A delivery robot's battery pack lies on a flat steel plate and has to stay down when the robot bumps over lift sills.

- Pack: 100 mm wide, 80 mm high, 140 mm long, 2.2 kg, edges rounded to 4 mm. A 3 mm foam pad is stuck on top.
- Two of these parts cross the pack, 40 mm either side of its middle.
- Each is fixed at two M4 threads in the plate, 66 mm left and right of the pack's centre line.
- For service the pack slides out lengthwise while these parts stay in place. Separate stops hold it lengthwise.
- Load: 3 g upward on the pack, 65 N, shared by two.
- The pack's sleeve is thin PVC and must not be cut.
- Quantity: 4,000 a year.

A hat-shaped strap does the job in one piece: two feet, two legs and a bridge over the pack. I cut it from 1.5 mm DC01 sheet, 20 mm wide, and fold it four times.

The legs stand 101 mm apart inside, half a millimetre off the pack on each side, so it can slide and still can't wander. The bridge's underside is 82 mm above the plate. That squeezes the 3 mm pad to 2 mm, which holds the pack without rattle and lets it be pulled out by hand.

Each strap sees 33 N. Spread over the span, 33 x 101 / 8 = 417 N mm on a section of 7.5 mm³ gives 56 MPa, well within soft steel.

The feet run out to 76 mm, which leaves 10 mm of metal beyond the centre of each 4.5 mm hole. Zinc plating follows bending, so the cut edges are covered too. Plating doesn't blunt them, though, and with only half a millimetre between leg and pack, square edges could slit the PVC sleeve when the pack slides. So both long edges are deburred and rounded to at least 0.3 mm on the side that faces the pack, ahead of folding, while the blank is still flat.

The part in FreeCAD (millimetres):

```python
"""Battery strap."""

import FreeCAD as App
import Part
from FreeCAD import Vector

STRAP_T = 1.5
BATTERY = (100, 140, 80)
STRAP_X = 66
STRAP_W = 20
STRAP_ROUND = 0.3  # least radius of the long edges that face the pack; rounded before folding
PAD_SQUEEZED = 2
CLEAR = {2: 2.4, 3: 3.4, 4: 4.5, 5: 5.5, 6: 6.6}  # ISO 273 clearance holes
SIDES = (1, -1)


def hat(end, leg, low, high):
    return [(-end, low), (-leg, low), (-leg, high), (leg, high), (leg, low), (end, low)]


def cross_edges(shape, corners):
    """Edges across the strap's width at the given (x, z) corners, on both sides."""
    found = []
    for edge in shape.Edges:
        c = edge.CenterOfMass
        if abs(c.y) < 0.01 and any(abs(abs(c.x) - x) < 0.01 and abs(c.z - z) < 0.01 for x, z in corners):
            found.append(edge)
    return found


STRAP_END = STRAP_X + 10
LEG_IN = (BATTERY[0] + 1) / 2
LEG_OUT = LEG_IN + STRAP_T
BRIDGE_LOW = BATTERY[2] + PAD_SQUEEZED
BRIDGE_HIGH = BRIDGE_LOW + STRAP_T

outer = hat(STRAP_END, LEG_OUT, STRAP_T, BRIDGE_HIGH)
inner = hat(STRAP_END, LEG_IN, 0, BRIDGE_LOW)
points = [Vector(x, -STRAP_W / 2, z) for x, z in outer + inner[::-1]]
profile = Part.Face(Part.makePolygon(points + points[:1]))
strap = profile.extrude(Vector(0, STRAP_W, 0))

# Bends with an inside radius of one thickness.
strap = strap.makeFillet(STRAP_T, cross_edges(strap, [(LEG_IN, BRIDGE_LOW), (LEG_OUT, STRAP_T)]))
strap = strap.makeFillet(2 * STRAP_T, cross_edges(strap, [(LEG_OUT, BRIDGE_HIGH), (LEG_IN, 0)]))

# From the bridge's underside the rounds run on down the legs and under the feet.
underside = [
    e for e in strap.Edges
    if abs(e.CenterOfMass.x) < 0.01
    and abs(abs(e.CenterOfMass.y) - STRAP_W / 2) < 0.01
    and abs(e.CenterOfMass.z - BRIDGE_LOW) < 0.01
]
strap = strap.makeFillet(STRAP_ROUND, underside)

for side in SIDES:
    strap = strap.cut(Part.makeCylinder(CLEAR[4] / 2, STRAP_T + 2, Vector(side * STRAP_X, 0, -1)))

result = strap
Part.show(result)
```
